Mount between a spinning lidar and the nylon sensor head it hangs from, on a forest survey drone.

- Datum: the lidar's axis and its mounting face, which looks up; mm.
- Lidar below: 87 across, four M3 threads, 6 deep, at (±28, 0) and (0, ±28); two 2 mm pin holes at (12, 26) and (−12, −26). It gives off up to 18 W, partly through this face.
- Head: a round recess of 80.4, with brass sleeves, bored 3.4, ending 4 above the datum at (±24, ±24). M3 screws come down through them and reach 3.5 further.
- Interface board above, on spacers: M3 screws at (±15.25, ±15.25), also reaching 3.5.
- Landing load 30 N downward.
- The pins fix the lidar's heading on the mount. The survey relies on its heading in the head.
- 60 a year.

Heat, accurate pins and tapped holes all ask for metal between the lidar and the nylon head. The plate is a 6061-T6 ring, 80 mm across and 4 mm thick, which fills the recess with 0.2 mm of play all round and lies against the brass sleeves.

The ring is laser-cut. Its holes are drilled, tapped and reamed in one jig, so that the pins keep their place to the screws. Four 3.4 mm holes take the lidar's screws from above. Eight M3 threads serve the head and the interface board, and 4 mm of thickness holds their 3.5 mm of thread without a screw touching the lidar. Two reamed 2 mm holes take the pins.

The pins fix the lidar's heading to the plate only. In the round recess the plate is clocked by its four screws, which have 0.2 mm of play all round in the sleeves, 34 mm from the axis. That lets it turn up to 0.34° either way, or 12 cm at 20 m. So the lidar's heading in the head must be calibrated once these screws are tight, and again whenever the plate has been out.

With its 30 mm bore, the ring keeps about 42 cm² of face against the lidar to spread its heat.

The part in build123d (millimetres):

```python
"""Lidar plate. Takes the lidar's four M3 holes and two 2 mm pins, and spreads its heat."""

import math
from build123d import *

SIDES = (1, -1)
M3 = 3
M3_CLEAR = 3.4
STACK_PITCH = 30.5  # the standard board stack, M3
LIDAR_PCD, LIDAR_PIN_AT, LIDAR_PIN_D = 56, (12, 26), 2
LIDAR_PLATE_D = 80
LIDAR_PLATE_T = 4
LIDAR_PLATE_SCREWS = 48
ADD = Mode.ADD
CUT = Mode.SUBTRACT
ON_AXIS = ((0, 0),)


def rounds(d, start, end, spots=ON_AXIS, plane=Plane.XY, mode=ADD):
    """Bosses or holes of diameter d from start to end along the plane's normal."""
    with Locations(*[plane.location * Pos(x, y, (start + end) / 2) for x, y in spots]):
        Cylinder(d / 2, abs(end - start), mode=mode)


def corners(x, y=None, about=(0, 0)):
    """Four places, x by y apart."""
    return [(about[0] + a * x / 2, about[1] + b * (y or x) / 2) for a in SIDES for b in SIDES]


def circle_of(d, count, start=0):
    return [(d / 2 * math.cos(a), d / 2 * math.sin(a)) for a in (math.radians(start + 360 * k / count) for k in range(count))]


LIDAR_HOLES, LIDAR_PINS = circle_of(LIDAR_PCD, 4), [(s * LIDAR_PIN_AT[0], s * LIDAR_PIN_AT[1]) for s in SIDES]

with BuildPart() as plate:
    rounds(LIDAR_PLATE_D, 0, LIDAR_PLATE_T)
    rounds(30, 0, LIDAR_PLATE_T, mode=CUT)
    rounds(M3_CLEAR, 0, LIDAR_PLATE_T, LIDAR_HOLES, mode=CUT)
    rounds(M3, 0, LIDAR_PLATE_T, corners(LIDAR_PLATE_SCREWS) + corners(STACK_PITCH), mode=CUT)
    rounds(LIDAR_PIN_D, 0, LIDAR_PLATE_T, LIDAR_PINS, mode=CUT)

result = plate.part
```
